Each end wall of a grab's girder has a ventilation window, 340 mm wide and 120 mm high, that lets out the motor's warm air. It needs a guard against lumps of ash and scrap bigger than about 12 mm, and against knocks when the grab swings into a heap.

From the window's centre, the wall has M16 threads at 210 mm to each side and 55 mm up and down. The wall is 470 mm wide. A terminal box begins 85 mm below the centre on one of the walls, and the same guard should fit both. On the box's wall, a cable clamp stands in front of one lower thread, 27 mm out from the wall. It must come off for cleaning with an ordinary spanner. Count on 60 a year.

A flat slotted plate is the simplest guard that survives a knock: 6 mm S235, laser-cut in one go, with no frame or mesh to weld.

Thirteen upright slots, 10 mm wide and 100 mm high, stop anything over the size asked. At 24 mm pitch the bars between them are 14 mm wide, stout enough for scrap to bounce off. Upright slots also give ash no ledge to settle on. They open about 12,700 mm², close to a third of the window; that is the price of narrow slots and stout bars.

The plate is 466 mm wide, 2 mm short of the wall at each side. At 160 mm high it stays 5 mm above the terminal box, so one pattern serves both ends. Two 18 mm holes above and two 18 mm wide open slots below give the M16 bolts room to find their threads, and the corners are rounded by 10 mm.

With round holes below, the grille wouldn't come off with a spanner alone on the terminal box's wall: behind the cable clamp, an M16 x 25 bolt with a 3 mm washer and a 10 mm head has 27 - 6 - 3 - 10 = 8 mm to back out, but sits 25 - 6 - 3 = 16 mm deep in its thread. The two bolt slots are therefore open to the plate's lower edge, so that the lower bolts are only loosened, the upper ones taken out and the plate lifted off.

The part in build123d (millimetres):

```python
"""Grille."""

import math
from build123d import *

SIDES = FRONT, REAR = -1, 1
HANDS = LEFT, RIGHT = -1, 1
CORNERS = [(h, s) for h in HANDS for s in SIDES]


def tan(a):
    return math.tan(math.radians(a))


GIRDER_Y = 255
WALL_T = 20
INNER_Y = GIRDER_Y - WALL_T
COVER_T = 6
GRILLE_H = 160
WINDOW = (340, 120)
GRILLE_BOLTS = [(h * 210, s * 55) for h, s in CORNERS]


def outline(*corners):
    """A sketch through corners (x, y) or (x, y, fillet radius)."""
    with BuildSketch(mode=Mode.PRIVATE) as sketch:
        Polygon(*[c[:2] for c in corners], align=None)
        for x, y, r in [c for c in corners if len(c) == 3]:
            fillet(sketch.vertices().sort_by_distance((x, y, 0))[0], r)
    return sketch.sketch


def symmetric(*corners):
    """The corners of a right half, followed by their mirror image."""
    return [*corners, *[(-c[0], *c[1:]) for c in reversed(corners)]]


def plate(corners, t, cut=(), drilled=()):
    """A flat plate with cut holes (x, y, d) and drilled ones."""
    with BuildPart() as part:
        with BuildSketch():
            add(outline(*corners))
            for x, y, d in cut:
                with Locations((x, y)):
                    Circle(d / 2, mode=Mode.SUBTRACT)
        extrude(amount=t)
        drill(drilled)
    return part.part


def oblong(w, y0, y1, r=0):
    return symmetric(*[(w / 2, y, r) if r else (w / 2, y) for y in (y0, y1)])


def drill(holes):
    """Takes drilled holes, with their points and threads, out of the part in hand."""
    for h in holes:
        mouth = [(h.thread.d / 2, 0), (h.thread.d / 2, h.tapped), (h.d / 2, h.tapped)] if h.thread else [(h.d / 2, 0)]
        section = [(0, 0), *mouth, (h.d / 2, h.depth), (0, h.depth + h.d / 2 / tan(59))]
        tool = Solid.revolve(Face(Wire.make_polygon([(r, 0, z) for r, z in section])), 360, Axis.Z)
        add(tool.moved(Location(Plane(h.at, z_dir=h.along)) * Rot(0, 0, 35)), mode=Mode.SUBTRACT)


with BuildPart() as part:
    add(plate(oblong(2 * INNER_Y - 4, -GRILLE_H / 2, GRILLE_H / 2, 10), COVER_T, cut=[(x, y, 18) for x, y in GRILLE_BOLTS if y > 0]))
    with BuildSketch(), GridLocations(24, 0, 13, 1):
        SlotOverall(WINDOW[1] - 20, 10, rotation=90)
    extrude(amount=COVER_T, mode=Mode.SUBTRACT)
    with BuildSketch():
        for x, y in GRILLE_BOLTS:
            if y < 0:  # open to the lower edge, so that the plate lifts off its loosened bolts
                with Locations((x, -GRILLE_H / 2)):
                    SlotCenterToCenter(GRILLE_H + 2 * y, 18, rotation=90)
    extrude(amount=COVER_T, mode=Mode.SUBTRACT)

result = part.part
```
